This roller follows the fixed steel cam that opens a bottle gripper. It turns on a 7.85 mm stainless axle that hangs from a jaw plate. Measured down from the plate's underside, the bearing length ends at 26.9 mm at a 10 mm washer, 1 mm thick, with a screw head 9.5 mm wide and 2.75 mm high under it. The cam touches at 23 mm down, needs a running diameter of 35.5 mm, and pushes with up to 100 N; it may stand slightly out of square. Nothing may hang lower than 32 mm. There is no grease, only rinse water of 5 to 60 °C, and hire crews treat the machine roughly. The roller is a wear part: 400 a year for new grippers, with no money for a mould.

Acetal runs wet on stainless without grease and spares the cam. At this number, turning from rod needs no mould.

The cam touches near the lower end, so a plain disc there would tip. A hub 20.6 mm in diameter therefore runs up to the plate and makes the bore 26.2 mm long. The load still sits 9.5 mm from the bore's middle, so only the lowest 10.7 mm carries, with a peak of 2 × 100 N / (8 × 10.7) = 2.3 MPa. That is where I expect wear.

The tread is 15.7 mm wide and crowned, from 35.5 mm in the middle to 33.3 mm at the edges, so a cam out of square doesn't ride on an edge.

The bore is 8 mm, which gives 0.15 mm of play, and 0.7 mm is left lengthwise for swelling. A 12 mm counterbore, 4.3 mm deep, takes in washer and screw head, and keeps the roller's lower face at about 31 mm. The hub tapers to 16 mm at the plate.

The model, in FreeCAD:

```python
"""Roller. z = 0 is its lower face, and z runs up to the jaw plate, whose underside is at z = 30.8.
BASE_H, LOWER_Z (that underside) and ROLLER_Z (the roller's lower face) are heights in the whole gripper.
"""

import FreeCAD as App
import Part
from FreeCAD import Vector

BASE_H = 47
COLLAR_H = 2.5
LOWER_Z = BASE_H + COLLAR_H
AXLE_SEAT_D = 8
ROLLER_D, ROLLER_EDGE_D, ROLLER_H, ROLLER_Z = 35.5, 33.3, 15.7, 18.7
ROLLER_HUB_D, ROLLER_TOP_D, ROLLER_TAPER, ROLLER_BLEND, ROLLER_GAP = 20.6, 16, 3.2, 1, 0.3
ROLLER_CBORE_D, ROLLER_CBORE_H = 12, 4.3  # the roller runs on the axle itself, between the lower plate and a sunk washer


def rims(part, *circles):
    """The round edges (diameter, z) of a piece."""
    return [e for e in part.Edges if isinstance(e.Curve, Part.Circle) for d, z in circles
            if abs(e.Curve.Radius - d / 2) < 1e-3 and abs(e.Curve.Center.z - z) < 1e-3 and abs(e.Curve.Axis.z) > 0.999]


ROLLER_L = LOWER_Z - ROLLER_GAP - ROLLER_Z

tread = Part.Arc(Vector(ROLLER_EDGE_D / 2, 0, 0), Vector(ROLLER_D / 2, 0, ROLLER_H / 2),
                 Vector(ROLLER_EDGE_D / 2, 0, ROLLER_H)).toShape()
outline = Part.makePolygon([Vector(x, 0, z) for x, z in (
    (ROLLER_EDGE_D / 2, ROLLER_H), (ROLLER_HUB_D / 2, ROLLER_H), (ROLLER_HUB_D / 2, ROLLER_L - ROLLER_TAPER),
    (ROLLER_TOP_D / 2, ROLLER_L), (0, ROLLER_L), (0, 0), (ROLLER_EDGE_D / 2, 0))])
profile = Part.Face(Part.Wire([tread] + outline.Edges))

part = profile.revolve(Vector(0, 0, 0), Vector(0, 0, 1), 360)
part = part.makeFillet(ROLLER_BLEND, rims(part, (ROLLER_HUB_D, ROLLER_H)))
part = part.cut(Part.makeCylinder(AXLE_SEAT_D / 2, ROLLER_L))
part = part.cut(Part.makeCylinder(ROLLER_CBORE_D / 2, ROLLER_CBORE_H))
part = part.makeChamfer(0.5, rims(part, (AXLE_SEAT_D, ROLLER_L)))

result = part
Part.show(result)
```
